- Needed: 600 a year, for a synchronous motor that runs in a dry hall.
- Job: holds the stator and keeps the two end shields in line, 85 mm apart.
- Datum: the rear end.
- Stator: laminated steel, 84.96 mm outside and 52 mm long. It is pushed in from the rear and bonded, and its front face must come to 68.5 mm.
- Rear shield: a spigot 84.92 mm across, 4 mm long.
- Front shield: a spigot 83.92 mm across, 4 mm long.
- Tie screws inside the stator's outline pull the shields together.
- Outside, the mounting screws' washers leave a circle 97 mm across.
- Load: 2.2 N m of reaction torque. The windings may reach 120 °C.

The stator's depth sets how well it faces the rotor, so the shell itself should stop it. I bore the tube to 85 mm from the rear as far as 68.5 mm and leave 84 mm beyond. The 0.5 mm step is the stop. The same two bores centre the two shields, so no further seats are needed.

The material is S235 tube, turned. It expands about as much as the steel stator. An aluminium shell heated by 100 K would grow 11 × 10⁻⁶ × 100 × 85 = 0.09 mm more than the stator, which is over twice the 0.04 mm bonding clearance.

At 90 mm outside, the wall is 2.5 mm round the stator and 3 mm at the front, and the mounting screws stay clear. Both ends are square to the bore, since the shields clamp on them. A 0.5 mm chamfer at each mouth leads the parts in. The outside is painted.

CAD program (build123d, mm):

```python
"""Motor shell."""

from build123d import *

LEAD_IN = 0.5
MOTOR_D, SHELL_L = 90, 85
FLANGE_T = 10
SHIELD_SPIGOT, SHELL_BORE = 4, 84
STATOR_D = 85
STACK_L = 24
MAGNET_T = 4
SHELL_AT = -FLANGE_T - SHELL_L
ROOM_REAR, ROOM_FRONT = SHELL_AT + SHIELD_SPIGOT, -FLANGE_T - SHIELD_SPIGOT
CORE_L = 2 * STACK_L + MAGNET_T
ROTOR_SPACER_L = (ROOM_FRONT - ROOM_REAR - CORE_L) / 2
CORE_AT = ROOM_REAR + ROTOR_SPACER_L


def disc(d, z0, z1, mode=Mode.ADD):
    """A round feature along Z on the piece being built."""
    with Locations((0, 0, (z0 + z1) / 2)):
        Cylinder(d / 2, abs(z1 - z0), mode=mode)


def bore(d, z0, z1):
    disc(d, z0, z1, Mode.SUBTRACT)


def rims(piece, *places):
    """The round edges about Z at each (diameter, z)."""
    return [e for e in piece.edges().filter_by(GeomType.CIRCLE) for d, z in places
            if abs(2 * e.radius - d) < 1e-3 and (e.arc_center - Vector(0, 0, z)).length < 1e-3]


with BuildPart() as p:
    disc(MOTOR_D, 0, SHELL_L)
    bore(SHELL_BORE, 0, SHELL_L)
    bore(STATOR_D, 0, CORE_AT + CORE_L - SHELL_AT)
    chamfer(rims(p, (STATOR_D, 0), (SHELL_BORE, SHELL_L)), LEAD_IN)

result = p.part
```
